- Upper surface of a drone's left wing. Datum, mm: x outboard from the aircraft's centre, y aft, z from the chord line.
- Section: 12% thick, 2.5% camber; chord 280 at x 106 and 190 at x 1124; trailing edge at y 168. It meets a lower skin at both edges.
- The body's face is at x 106; the wing tip starts at x 1124.
- Inside, ribs and lengthwise webs support it. The webs stand at y −44 (only inboard of x 400), −3, 39 and 82 (these three only inboard of x 878), and ahead of the aileron also at y 111.5. Between the rib that ends at x 878 and the tip rib at x 1121, only the web at y 111.5 supports it. From the first web to the leading edge, and inboard of the aileron from y 82 to the trailing edge, only the ribs support it.
- It is fixed to the carbon spars only at x 400. The sun heats it 35 K above assembly temperature, and the spars hardly grow.
- Screw washers, 10 across, stand on metal ribs at (400, −24), (400, 113) and (116.3, −21).
- Aileron from x 730 outward, hinged at y 120, nose radius 6.
- Lift at 3 g averages 840 Pa.
- 60 a year.

The skin gives a smooth curve a metre long and passes air load to the ribs and webs. I form it from ASA sheet, 0.9 mm thick. Over a 42 mm bay, 840 Pa gives about 1.4 MPa and 0.3 mm of sag. Inboard of the aileron the last bay is 86 mm wide, from the web at y 82 to the trailing edge. A flat strip there would bear about 6 MPa and sag 5 mm. But the skin arches 1 mm over that bay, which with its edges held makes it 1 + 6 × (1 / 0.9)² = 8 times as stiff, so it sags about 0.6 mm. The bay behind the leading edge is curved far more. The softest bay lies outboard of x 878, where it is about 144 mm wide, from the leading edge to the web at y 111.5. It arches 12 mm, so it hardly rises as a whole, but its front and rear halves can bend against each other, roughly like flat strips 72 mm wide. Those would bear 4 MPa and sag 2.4 mm. This bay should get a web at y 39, from x 943, clear of the servo's frame, to the tip rib, which halves it for a few grams. A thicker sheet would add weight everywhere.

Heat decides the root end. From x 400 inward, 293 mm × 35 K × 90 × 10⁻⁶ = 0.9 mm of growth, so the skin starts 1 mm off the body. The hole round the inner washer is 12 mm wide for the same reason, since that washer stays still while the skin moves. The two washers at x 400 do not move against the skin, so their holes are only 10.6 mm.

At the trailing edge the inner face ends in a flat land, where the lower skin is glued. The aileron's cut-out starts 4.5 mm ahead of the hinge, so the skin laps 1.5 mm over the aileron's nose and covers the gap.

The part in CadQuery (millimetres):

```python
"""Upper skin left."""

import cadquery as cq

WING_SKIN = 0.9
BOND = 0.15  # glue line
TRIM = BOND / 2
M5_WASHER = (10, 1, 5.3)  # ISO 7089: outside, thickness, bore
ROOT_X = 106
TIP_X = 1124
TRAILING_Y, ROOT_CHORD, TIP_CHORD = 168, 280, 190
WING_THICK, WING_CAMBER, EDGE = 0.12, 0.025, 0.7  # shares of the chord; half the trailing edge
ROOT_GAP, SKIN_GAP = 0.3, 1  # the skins grow toward the fuselage in the sun
HUB = (25.2, 20)
LOCK_AT = (ROOT_X + ROOT_GAP + HUB[1] / 2, -21)
AILERON_X0 = 730
AILERON_HINGE = (120, 3.3)
COVE = 4.5  # from the hinge to the skin's edge
BOOM_X = 400
BOOM_SCREWS = (-24, 113)


def foil_point(chord, t, inset=0):
    """y and z on a NACA four-digit section; t runs from -1 under the trailing edge, by 0 at the nose, to 1."""
    def point(t):
        u = t * t
        half = 5 * WING_THICK * chord * (
            0.2969 * abs(t) - 0.126 * u - 0.3516 * u ** 2 + 0.2843 * u ** 3 - 0.1036 * u ** 4
        ) + EDGE * u
        mean = WING_CAMBER * chord * (1 - ((u - 0.4) / (0.4 if u < 0.4 else 0.6)) ** 2)
        return complex(TRAILING_Y - chord + chord * u, mean + (half if t > 0 else -half))

    along = point(t + 1e-6) - point(t - 1e-6)
    p = point(t) - 1j * inset * along / abs(along)
    return p.real, p.imag


def steps(a, b, count):
    return [a + (b - a) * k / count for k in range(count + 1)]


def skin_curves(chord, wall):
    """The outer and inner curves of the upper skin, from the nose. The inner ends at a flat land, where the skins are bonded."""
    land, step = 0.9, 0.05
    for _ in range(30):
        land += step if foil_point(chord, land, wall)[1] > 0 else -step
        step /= 2
    outer = [foil_point(chord, t) for t in steps(0, 1, 14)]
    inner = [(TRAILING_Y - chord + wall, 0), *[foil_point(chord, t, wall) for t in steps(0, land, 14)[1:]]]
    return outer, [*inner[:-1], (inner[-1][0], 0)]


def skin_section(x):
    chord = ROOT_CHORD + (TIP_CHORD - ROOT_CHORD) * (x - ROOT_X) / (TIP_X - ROOT_X)
    outer, inner = skin_curves(chord, WING_SKIN)
    return (
        cq.Workplane("YZ", origin=(x, 0, 0))
        .spline(outer, parameters=list(range(len(outer))))
        .lineTo(TRAILING_Y, 0)
        .lineTo(*inner[-1])
        .spline(inner[::-1], parameters=list(range(len(inner))))
        .close()
        .val()
    )


def wing_cuts():
    """What the router takes out of the upper skin, seen from above."""
    aileron = (
        cq.Workplane("XY", origin=(AILERON_X0, AILERON_HINGE[0] - COVE, -40))
        .box(TIP_X - AILERON_X0 + 12, 66, 80, centered=False)
        .edges("|Z")
        .fillet(1.5)
    )
    screws = (
        cq.Workplane("XY")
        .pushPoints([(BOOM_X, y) for y in BOOM_SCREWS])
        .circle(M5_WASHER[0] / 2 + 2 * BOND)
        .extrude(40, both=True)
    )
    lock = cq.Workplane("XY").center(*LOCK_AT).circle(M5_WASHER[0] / 2 + SKIN_GAP).extrude(40, both=True)
    return aileron, screws, lock


sections = [skin_section(x) for x in (ROOT_X + SKIN_GAP, TIP_X - TRIM)]
below = cq.Workplane("XY", origin=(ROOT_X - 10, -150, TRIM - 10)).box(TIP_X - ROOT_X + 20, 350, 10, centered=False)

result = cq.Workplane(obj=cq.Solid.makeLoft(sections, True)).cut(below)
for tool in wing_cuts():
    result = result.cut(tool)
```
